A drone's 5.6 kg battery is dropped in from above by hand and must land on its connector every time. Design the holder that guides and carries it. Origin: centre of the pack, on the upper face of the frame's deck; y forward, z up.
- Pack: 176 x 80 mm at z 71, tapering 0.6° a side down to its base at z -199. Its two rear corners are cut off 13 mm. The edge of its base is rounded 3.5 mm.
- Deck: a window 3 mm larger than the pack all round. M4 threads at (±100, -9) and (±100, 29).
- Connector: 52 x 18 mm, at the centre of the pack's base. It comes up from below, needs 0.7 mm of float, and hangs on two 2.9 mm screws at x ±34, by a flange 7.3 mm thick with 7.8 mm holes.
- A plate stands behind, at y -45, from the deck up.
- Seed jets pass below z -235.
- Landings at 3 g press the pack down with 165 N.
- Rain runs in. 3,000 a year.

The pack's own taper sets the shape. A pocket with the same 0.6° guides it loosely at first and closes to 0.5 mm of play a side as it seats. The same taper lets a 250 mm deep moulding leave its core. The cut corners stop the pack from going in backwards.

PA6-GF30 is stiff enough for walls of about 2 mm on a part this long. The pocket hangs through the deck from a 3 mm flange, which rests on the deck and passes the 165 N into it. Four M4 screws hold it down. Above the deck the wall rises 48 mm as a lead-in, and two gussets on each side hold it upright when the pack is pushed in askew.

The 2.5 mm floor carries the pack. Its window is 0.7 mm larger than the connector all round, and two short posts beneath take the screws on which the connector floats. Two 20 mm holes in the floor drain rain. The seated pack covers the floor out to x ±82, where the gutter under its rounded edge begins. The holes are therefore centred far out, at x ±74, and open 2 mm into the gutter. At x ±62 they would end 10 mm short of it: the pack would shut them, and water would stand round it and creep to the connector.

The model, in build123d:

```python
"""Battery cradle. x and y run from the pack's centre, but z from the ground: the deck's upper face is at z 324."""

import math
from build123d import *

CLEAR = {3: 3.4, 4: 4.5, 5: 5.5, 6: 6.4}
PILOT = 2.4  # for 2.9 mm thread-forming screws
WALL = 2.5
THIN = 2


def about_y(half):
    """Points, and their mirror images on the -x side."""
    return [*half, *[(-p[0], *p[1:]) for p in reversed(half)]]


def lean(height, draft):
    return abs(height) * math.tan(math.radians(draft))


ARM_Z = 295
CLAMP_H = 27
PLATE_T = 2
CEILING_Z = ARM_Z + CLAMP_H
DECK_Z = CEILING_Z + PLATE_T
RAIL_EDGE = 8
TAIL_RAIL_AT = (108, -120)
TAIL_RAIL_HOLES = (-110, -72, 72, 110)
EAR_T = 3
BATTERY_Y = -221
BATTERY_LOW = 125
BATTERY_SEAM = 395
CRADLE_TOP = 372
BATTERY = about_y([(75, -40, 7), (88, -27, 7), (88, 40, 8)])
BATTERY_DRAFT, CRADLE_PLAY = 0.6, 0.5
PLUG = about_y([(26, -9, 2), (26, 9, 2)])
PLUG_SCREWS = about_y([(34, 0)])
PLUG_FLOAT = 0.7


def outline(corners, z=0, inset=0, plane=Plane.XY):
    """A sketch of an anticlockwise polygon with rounded corners, drawn in by inset."""
    arcs = []
    for k, corner in enumerate(corners):
        here = Vector(*corner[:2])
        come = (here - Vector(*corners[k - 1][:2])).normalized()
        go = (Vector(*corners[(k + 1) % len(corners)][:2]) - here).normalized()
        turn = math.atan2(come.cross(go).Z, come.dot(go))
        inward = Vector(-come.Y - go.Y, come.X + go.X).normalized()
        here += inward * inset / math.cos(turn / 2)
        r = max(corner[2] - math.copysign(1, turn) * inset, 0.4) if corner[2:] else 0
        reach = r * math.tan(abs(turn) / 2)
        arcs.append((here - come * reach, here + inward * math.copysign(r / math.cos(turn / 2) - r, turn), here + go * reach))
    with BuildSketch(plane.offset(z)) as sketch:
        with BuildLine():
            for k, arc in enumerate(arcs):
                if (arcs[k - 1][2] - arc[0]).length > 1e-6:
                    Line(arcs[k - 1][2], arc[0])
                if (arc[0] - arc[2]).length > 1e-6:
                    ThreePointArc(*arc)
        make_face()
    return sketch.sketch


def oblong(x0, x1, y0, y1, *radius):
    (x0, x1), (y0, y1) = sorted((x0, x1)), sorted((y0, y1))
    return [(x0, y0, *radius), (x1, y0, *radius), (x1, y1, *radius), (x0, y1, *radius)]


def prism(corners, z0, z1, draft=0, inset=0, mode=Mode.ADD, plane=Plane.XY):
    """An outline drawn from z0 to z1; with draft it narrows toward z1."""
    if draft:
        return loft([outline(corners, z0, inset, plane), outline(corners, z1, inset + lean(z1 - z0, draft), plane)], ruled=True, mode=mode)
    return extrude(outline(corners, z0, inset, plane), z1 - z0, dir=plane.z_dir, mode=mode)


def pegs(spots, z0, z1, d, draft=0, mode=Mode.ADD):
    """Round bosses, d across at z0; with draft they narrow toward z1."""
    ends = (d / 2, d / 2 - lean(z1 - z0, draft))[::1 if z1 > z0 else -1]
    with Locations(*[(x, y, (z0 + z1) / 2) for x, y in spots]):
        return Cone(*ends, abs(z1 - z0), mode=mode) if draft else Cylinder(d / 2, abs(z1 - z0), mode=mode)


def holes(spots, z0, z1, d, draft=0):
    return pegs(spots, z0, z1, d, draft, Mode.SUBTRACT)


CUT = Mode.SUBTRACT


def rail_spots(at, spots):
    return about_y([(at[0] - RAIL_EDGE, at[1] + y) for y in spots])


CRADLE_SCREWS = rail_spots(TAIL_RAIL_AT, TAIL_RAIL_HOLES[:2])


def battery_inset(z):
    return lean(BATTERY_SEAM - z, BATTERY_DRAFT)


outer = battery_inset(DECK_Z) - CRADLE_PLAY - THIN
with BuildPart() as cradle:
    prism(BATTERY, DECK_Z, BATTERY_LOW - WALL, BATTERY_DRAFT, outer)
    prism(BATTERY, DECK_Z, CRADLE_TOP, BATTERY_DRAFT, outer - 0.8)
    prism(oblong(-107, 107, -17, 37, 5), DECK_Z, DECK_Z + EAR_T)
    for y in (2, 18):
        with BuildPart():  # gussets
            prism(about_y([(106, DECK_Z + EAR_T), (89.5, CRADLE_TOP - 6)]), -y - 2, -y + 2, plane=Plane.XZ)
            prism(oblong(-110, 110, y - 1.2, y + 1.2), DECK_Z, CRADLE_TOP, BATTERY_DRAFT, mode=Mode.INTERSECT)
    prism(BATTERY, CRADLE_TOP, BATTERY_LOW, BATTERY_DRAFT, battery_inset(CRADLE_TOP) - CRADLE_PLAY, CUT)
    prism(PLUG, BATTERY_LOW - WALL, BATTERY_LOW, inset=-PLUG_FLOAT, mode=CUT)
    pegs(PLUG_SCREWS, BATTERY_LOW - WALL, BATTERY_LOW - 10, 6.4, 1)
    holes(PLUG_SCREWS, BATTERY_LOW - 10, BATTERY_LOW, PILOT)
    holes(about_y([(74, 0)]), BATTERY_LOW - WALL, BATTERY_LOW, 20)  # drains, open to the gutter under the pack's rounded edge
    holes([(x, y - BATTERY_Y) for x, y in CRADLE_SCREWS], DECK_Z, DECK_Z + EAR_T, CLEAR[4])

result = cradle.part
```
